Close the rear end of a 25 mm pneumatic bore, removably, so that the cylinder can be serviced. Depths are from the body's rear face.

The bore opens to a 26 mm seat, 7.5 mm deep. A circlip holds the cap from outside; its inner face is 3.1 mm deep. An O-ring, 23.5 x 1.5 mm, seals in the seat. Air enters from the side through a 5 mm hole centred 9.5 mm deep and 4 mm off the axis, and must always reach the piston. The rod's end comes as near as 11.4 mm.

At 10 bar the air pushes outward with 531 N. The cap sits below the rear face, so there must be something to pull it by. -20 to 60 °C, air possibly damp. A slide has two bores, which makes 3,000 a year.

The seat leaves 4.4 mm between circlip and step. The cap's flange is 25.95 mm across and 4.2 mm thick, so it drops in with 0.2 mm of end play. It holds the O-ring in a groove 2 mm wide.

An M5 thread in the outer face takes a puller screw. Drilled to its point it is 6.4 mm deep, which would break through the flange into the pressure space. A nose behind the flange brings the length to 8 mm and leaves 1.6 mm at the bottom.

The nose lies across the air hole, so it is only 18 mm wide. Air flows round it through a gap of 3.5 mm. It ends 11.1 mm deep, 0.3 mm short of the rod's nearest point.

The cap is turned from 6061-T6 bar: nose, flange and groove first, then the outer face with its thread. Anodising protects it from damp air.

CAD program (build123d, mm):

```python
"""Rear cap. Origin: the outer face, on the circlip."""

import math
from build123d import *

G18 = 9.728  # G1/8 to ISO 228, 28 threads an inch
STOP_THREAD = 16  # M16x1
PITCH = {3: 0.5, 4: 0.7, 5: 0.8, 6: 1, 8: 1.25, G18: 0.907, STOP_THREAD: 1}
TAP_DRILL = {3: 2.5, 4: 3.3, 5: 4.2, 6: 5, 8: 6.8, G18: 8.8, STOP_THREAD: 15}
RUN_OUT = 2  # pitches of drilled hole under a blind thread
POINT = 140  # drill point
LEAD = 0.3  # chamfer at the mouth of a hole
CAP_SEAT_D = 26
REAR_SEAT_DEEP = 7.5
CLIP_EDGE = 1.8
CLIP_SLOT = 1.3
CAP_D, CAP_NOSE_D, CAP_END_PLAY = CAP_SEAT_D - 0.05, 18, 0.2
CAP_X = CLIP_EDGE + CLIP_SLOT  # outer face of a cap, from the body's end
CAP_GROOVE_D = 23.6
CAP_GROOVE_W = 2
REAR_CAP_L, REAR_GROOVE_Z, REAR_FLANGE = 8, 1, REAR_SEAT_DEEP - CAP_X - CAP_END_PLAY
PULLER_THREAD = 4  # M5 to draw the rear cap


def outline(points, plane):
    with BuildSketch(plane) as sketch:
        with BuildLine():
            Polyline(*points, close=True)
        make_face()
    return sketch.sketch


def half_section(points):
    """The (radius, z) outline of a round piece, to be revolved about z."""
    return outline(points, Plane.XZ)


def point_length(d):
    return d / 2 / math.tan(math.radians(POINT / 2))


def drilled_depth(thread, deep):
    return deep + RUN_OUT * PITCH[thread]


def hole_form(*steps, lead=LEAD, point=True):
    """A hole down from z = 0 through steps of (diameter, depth), with a chamfered mouth and the drill's point."""
    mouth, (last_d, last_deep) = steps[0][0] / 2, steps[-1]
    points, top = [(0, 0), *([(mouth + lead, 0)] if lead else [])], lead
    for d, deep in steps:
        points += [(d / 2, -top), *([(d / 2, -deep)] if deep > top else [])]
        top = deep
    with BuildPart() as form:
        revolve(half_section([*points, (0, -last_deep - point * point_length(last_d))]), Axis.Z)
    return form.part


def tapped(thread, deep):
    return hole_form((thread, deep), (TAP_DRILL[thread], drilled_depth(thread, deep)))


def facing(way, *points):
    """Places on a face that looks along way."""
    return [Plane(p, z_dir=way).location for p in points]


DOWN = (0, 0, -1)


def groove(d, outside_d, z, wide):
    """The (radius, z) outline of a ring groove."""
    return half_section([(d / 2, z), (outside_d / 2, z), (outside_d / 2, z + wide), (d / 2, z + wide)])


r, nose = CAP_D / 2, CAP_NOSE_D / 2
with BuildPart() as cap:
    revolve(half_section([(0, 0), (r, 0), (r, REAR_FLANGE - LEAD), (r - LEAD, REAR_FLANGE), (nose, REAR_FLANGE), (nose, REAR_CAP_L - LEAD), (nose - LEAD, REAR_CAP_L), (0, REAR_CAP_L)]), Axis.Z)
    revolve(groove(CAP_GROOVE_D, CAP_SEAT_D, REAR_GROOVE_Z, CAP_GROOVE_W), Axis.Z, mode=Mode.SUBTRACT)
    with Locations(*facing(DOWN, (0, 0, 0))):
        add(tapped(5, PULLER_THREAD), mode=Mode.SUBTRACT)

result = cap.part
```
